Three identical bars tie a gantry's base together and carry the bed of its moving table. That makes 900 a year.

Measure x from the bar's middle and y back from its centreline. Each end rests on a side rail's shelf that starts at x ±180, and the rails' upper lips leave 389 mm between them. M5 screws come up through the shelf at x ±188, y -4.5, with 4 mm dowels at x ±188, y 5. The deck lies 20 mm above the shelf, and the bed stands on it. The bed's M5 screws pass up through the bar at x ±45, and its two 4 mm dowels come down 4 mm into the rear bar at x ±36; their spacing scatters a little. The front bar takes only the one at x 36, and the middle bar has no dowels. Cable clips hang underneath on M4 at x ±154.

The worst load is 110 N down, nearly all of it on one of the two bed screws. A bar fitted upside down must show itself.

The 20 mm between shelf and deck sets the height, so I take 20 mm square 6061-T6 bar, sawn to 388 mm and drilled, with one short slot milled.

The weakest section is at the bed screws, where a 5.5 mm hole leaves 14.5 mm of width. With 110 N on one bed screw the nearer end carries 68 N, and 68 N x 143 mm gives 9.7 N m and about 10 MPa. Sag matters more: with the ends taken as hinged it is about 0.12 mm. The bolted ends will reduce that, and it repeats with the same load.

The M5 threads and the tight 3.98 dowel holes at the ends go right through. For the bed, one dowel gets a round 4.02 hole. The other gets a slot of the same width, 6 mm long and pointing at the first, so spacing errors don't jam it.

The slot is only 5 mm deep. Turned over, an outer bar shows solid metal to a dowel, and the bed won't go down. The middle bar takes no dowels, so it works either way up.

CAD program (CadQuery, mm):

```python
"""Cross bar."""

import cadquery as cq

CLEAR = {2: 2.4, 3: 3.4, 4: 4.5, 5: 5.5, 6: 6.6}
DOWEL_OUT = 4
DOWEL_TIGHT = 3.98
DOWEL_SLIP = 4.02
DOWEL_SLOT_L = 6  # of two dowels in one joint, the second goes into an H9 slot that points at the first

BAR = 20
BAR_HALF = 194
BAR_SCREW_X = 188
BAR_SCREW_Y, BAR_DOWEL_Y, BED_DOWEL_X = -4.5, 5, 36
BAR_SLOT_DEPTH = DOWEL_OUT + 1  # blind, so that the Y bed won't go onto a bar that is upside down
LOOM_X = 168
LOOM_REACH = 14
BED_PORT = (45, 2)


def pm(size):
    return (-size, size)


def make_cross_bar():
    return (
        cq.Workplane("XY")
        .box(2 * BAR_HALF, BAR, BAR, centered=(True, True, False))
        .faces(">Z")
        .workplane(origin=(0, 0, 0))
        .pushPoints([(x, BAR_SCREW_Y) for x in pm(BAR_SCREW_X)])
        .hole(5)
        .pushPoints([(x, BAR_DOWEL_Y) for x in pm(BAR_SCREW_X)])
        .hole(DOWEL_TIGHT)
        .pushPoints([(BED_DOWEL_X, 0)])
        .hole(DOWEL_SLIP)
        .pushPoints([(-BED_DOWEL_X, 0)])
        .slot2D(DOWEL_SLOT_L, DOWEL_SLIP)
        .cutBlind(-BAR_SLOT_DEPTH)
        .pushPoints([(x, 0) for x in pm(LOOM_X - LOOM_REACH)])
        .hole(4)
        .pushPoints([(x, 0) for x in pm(BED_PORT[0])])
        .hole(CLEAR[5])
    )


result = make_cross_bar()
```
